This part takes the drive off the motor in a small walking toy. The motor stands upright with a knurled 2 mm shaft, which rises 9 mm from its face; a boss round the shaft takes up the first 1.6 mm.

It drives a PA6 wheel of 24 straight spur teeth, module 0.5, 3.5 mm wide and 13 mm over the tips. The wheel's axis crosses 7 mm above the motor's face, 8.5 mm from the shaft's axis. One turn of the wheel takes 24 turns of the motor, and the thread must be right-handed. The legs should stay put when the motor stops.

It runs at up to about 8,000 rpm in silicone grease, with 0.7 mN m from the motor. When the overload clutch slips, the wheel pushes along the shaft with about 3 N. The case's ceiling is 14 mm above the motor's face. Yearly need: 100,000.

A ratio of 24 on 24 teeth means a single start. The centre distance leaves 8.5 - 6 = 2.5 mm for the pitch radius, so the worm is 5 mm at the pitch line and 6 mm outside. Its lead is 1.57 mm and its lead angle 5.7 degrees, low enough to hold the legs at ordinary friction.

That slanting thread runs in straight teeth, which eats up backlash, so I thin it by 0.12 mm.

The worm is 9 mm long. Starting 2 mm above the motor's face, it clears the boss by 0.4 mm and extends 5 mm below the wheel's axis and 4 mm above it. The meshing zone needs about 3.5 mm each way.

I mould it in acetal, which runs well on PA6. The mould splits along the axis, and a sliding pin forms the bore. This is 1.96 mm, for a press fit on the knurl, and blind at 7 mm, so the shaft's end sets the height. A short cone leads the shaft in. Under the thread 0.9 mm of wall remains.

The model, in CadQuery:

```python
"""Worm. One start, right hand; its groove crosses +x at z = 0, which is its lower end, 2 mm above the motor's face. MOTOR_Z and WORM_Z are the heights of face and worm in the whole toy. The blind bore is 0.04 under the motor's knurled shaft, and bottoms on its end."""

import math
import cadquery as cq

MODULE = 0.5
WORM_PLAY = 0.12
WORM_D = 5
WORM_L = 9
MOTOR_Z = 75
WORM_Z = 77
MOTOR_SHAFT_D = 2
MOTOR_SHAFT_L = 9
PRESS = 0.08
WORM_LEAD = math.pi * MODULE


def led_bore(d, foot, top, lead=0.3):
    """A hole along z, with a lead-in at its foot."""
    return (
        cq.Workplane("XZ")
        .polyline([(0, foot), (d / 2 + lead * math.tan(math.radians(30)), foot), (d / 2, foot + lead), (d / 2, top), (0, top)])
        .close()
        .revolve(360, (0, 0, 0), (0, 1, 0))
    )


def worm_bore():
    return led_bore(MOTOR_SHAFT_D - PRESS / 2, 0, MOTOR_Z + MOTOR_SHAFT_L - WORM_Z, 0.4)


pitch, flank = WORM_D / 2, math.tan(math.radians(20))
width = lambda r: WORM_LEAD / 4 + WORM_PLAY / 2 + (r - pitch) * flank
low, high = pitch - 1.25 * MODULE, pitch + MODULE + 0.1
turns = [
    cq.Wire.makeHelix(WORM_LEAD, WORM_LEAD, pitch, center=cq.Vector(0, 0, k * WORM_LEAD))
    for k in range(-1, int(WORM_L / WORM_LEAD) + 2)
]
path = cq.Wire.assembleEdges([edge for turn in turns for edge in turn.Edges()])
groove = (
    cq.Workplane("XZ", origin=(0, 0, -WORM_LEAD))
    .polyline([(low, -width(low)), (high, -width(high)), (high, width(high)), (low, width(low))])
    .close()
    .sweep(path, isFrenet=True, transition="transformed", clean=False)
)

worm = (
    cq.Workplane("XY")
    .cylinder(WORM_L, pitch + MODULE, centered=(True, True, False))
    .rotate((0, 0, 0), (0, 0, 1), 45)
    .cut(groove, clean=False)
    .cut(worm_bore(), clean=False)
)

result = worm
```
